A wide gripper frame has to be joined to a robot's tool face (six M8 on 80 mm, an 8 mm dowel 40 mm above the axis, and a 50 mm centring bush that stands out 7.8 mm). The frame has two posts, 65 mm to either side of the axis, between cross beams whose inner edges lie 122.5 mm below and 212.5 mm above it; a slip ring with three M4 screws on a 58 mm circle sits on the axis, and its 26 mm shaft passes through. Gripper and load weigh 80 kg, with their centre 375 mm ahead of the tool face; 400 a year.

The frame reaches higher above the axis than below it, so the plate does too: 168 mm wide, from 112 mm below to 202 mm above. It lies behind the posts and ends 10.5 mm short of each beam.

It is laser-cut from 15 mm 6061-T6. Only the 50 mm centring seat, 8 mm deep, and the dowel hole need accuracy, and both are finished in one set-up on the mill. A 36 mm hole gives the slip ring's shaft 5 mm all round.

Eight M8 threads, four along each post, hold the frame. The highest and the lowest pairs are 280 mm apart. Even if these took the whole moment, 80 × 9.81 × 0.375 = 294 N m, each screw would see about 530 N. The plate's thickness gives them 15 mm of thread. It is anodised.

The model, in CadQuery:

```python
"""Adapter plate."""

import math
import cadquery as cq

DRILL_POINT = 140
DOWEL_D = 8
DOWEL_L = 18
FLANGE_PCD = 80
FLANGE_BORE = 50
ADAPTER_T = 15
POST_XS = (-65, 65)
ADAPTER_ZS = (-95, 20, 125, 185)

plate = (
    cq.Workplane("XZ")
    .moveTo(0, 45)
    .rect(168, 314)
    .extrude(ADAPTER_T)
    .edges("|Y")
    .fillet(10)
)

# window and bush seat
plate = plate.moveTo(0, 0).circle(36 / 2).cutBlind(ADAPTER_T)
plate = plate.moveTo(0, 0).circle(FLANGE_BORE / 2).cutBlind(8)

# M8 clearance holes of the flange
plate = plate.polarArray(FLANGE_PCD / 2, 0, 360, 6).circle(9 / 2).cutBlind(ADAPTER_T)

# through threads at the major diameter: M8 for the posts, M4 for the ring
plate = (
    plate.pushPoints([(x, z) for x in POST_XS for z in ADAPTER_ZS])
    .circle(8 / 2)
    .cutBlind(ADAPTER_T)
)
plate = plate.polarArray(58 / 2, 30, 360, 3).circle(4 / 2).cutBlind(ADAPTER_T)

# dowel hole, with the drill's point
depth = DOWEL_L / 2 + 1
tip = depth + DOWEL_D / 2 / math.tan(math.radians(DRILL_POINT / 2))
dowel_hole = (
    cq.Workplane("XY", origin=(0, 0, FLANGE_PCD / 2))
    .polyline([(0, 0), (DOWEL_D / 2, 0), (DOWEL_D / 2, -depth), (0, -tip)])
    .close()
    .revolve(360, (0, 0, 0), (0, 1, 0))
)

result = plate.cut(dowel_hole)
```
